A load port opens wafer pods to SEMI E62. Two keys in its door enter the pod's door, turn 90° to unlatch it, then carry it, 1.2 kg, without suction cups. Design the key; 80 are needed a year.

Distances are from the port door's front face:

- **Pod, in front:** a plate from 0.5 to 6.5 mm with an upright slot, 5.3 × 14 mm. Behind it is a 16 mm round chamber, up to 13.5 mm.
- **Port door:** 20 mm thick, with an 8 mm bore and a front recess 14 mm wide and 3 mm deep.
- **Crank, behind:** its 8 mm bore starts at 20.1 mm. Its set screw, at 27 mm, presses from above while the key is in line with the slot.
- **Motor shaft:** enters one key's crank from the rear, up to 32 mm.
- **Torque:** the motor peaks at 4 N m. If one key jams, it takes all of that.

The key must pass a narrow slot, turn behind it and hold the door, which calls for a T. Its head is 13 mm wide and 4 mm thick. Turned, it overlaps the 5.3 mm slot by 3.85 mm on each side and lies 0.5 mm behind the plate.

The stem has to turn within that slot, so it can be only 5 mm thick. A jam then gives 16 × 4,000 N mm / (π × 5³ mm³) = 163 MPa of shear. Annealed 304 would yield at about 120 MPa, so I turn and mill the key from aged 17-4PH, which is stronger. Fillets of 0.5 mm ease both ends of the stem. Left fully round, the one at the head would widen the stem to 6 mm, 0.7 mm more than the slot, and the key couldn't enter the pod. So this fillet is milled to 5 mm across, from 6.5 to 7 mm, on the two sides parallel to the head's flats. It stays whole on the other two, where the head juts out. Turned, these face the slot's edges and meet them once the pod's door has moved 0.36 mm away from the port door.

A 13 mm collar lies in the door's recess, 0.2 mm below the face, and stops the key from being pushed back. The 7.96 mm shank ends at 31 mm, 1 mm short of the motor's shaft. A flat for the crank's screw sets the head's angle.

The part in OpenSCAD (millimetres):

```openscad
// Latch key.

$fn = 96;

SLIP = 0.04;
LEAD_IN = 0.5;
GEAR_SHAFT_D = 8;
GEAR_SHAFT_FLAT = 3.5;
KEY_FILLET = 0.5;  // at both ends of the latch key's stem
eps = 0.01;

shank = (GEAR_SHAFT_D - SLIP) / 2;

// The key's half section, as (radius, z).
module profile() {
    polygon(concat(
        [
            [0, -31],
            [shank - LEAD_IN, -31],
            [shank, LEAD_IN - 31],
            [shank, -2.95],
            [6.5, -2.95],
            [6.5, -0.2]
        ],
        [for (a = [0:7.5:90])
            [2.5 + KEY_FILLET * (1 - sin(a)), -0.2 + KEY_FILLET * (1 - cos(a))]],
        [for (a = [0:7.5:90])
            [2.5 + KEY_FILLET * (1 - cos(a)), 7 - KEY_FILLET * (1 - sin(a))]],
        [
            [6.5, 7],
            [6.5, 11],
            [0, 11]
        ]
    ));
}

difference() {
    rotate_extrude() profile();

    for (x = [-7, 2])
        translate([x, -7, 7]) cube([5, 14, 4 + eps]);

    // Mills the head's fillet to the stem's 5 mm, so that it passes the pod's slot.
    for (x = [-7.5, 2.5])
        translate([x, -7, 7 - KEY_FILLET]) cube([5, 14, KEY_FILLET + eps]);

    translate([-4, GEAR_SHAFT_FLAT, -31 - eps])
        cube([8, 5 - GEAR_SHAFT_FLAT, 9 + eps]);
}
```
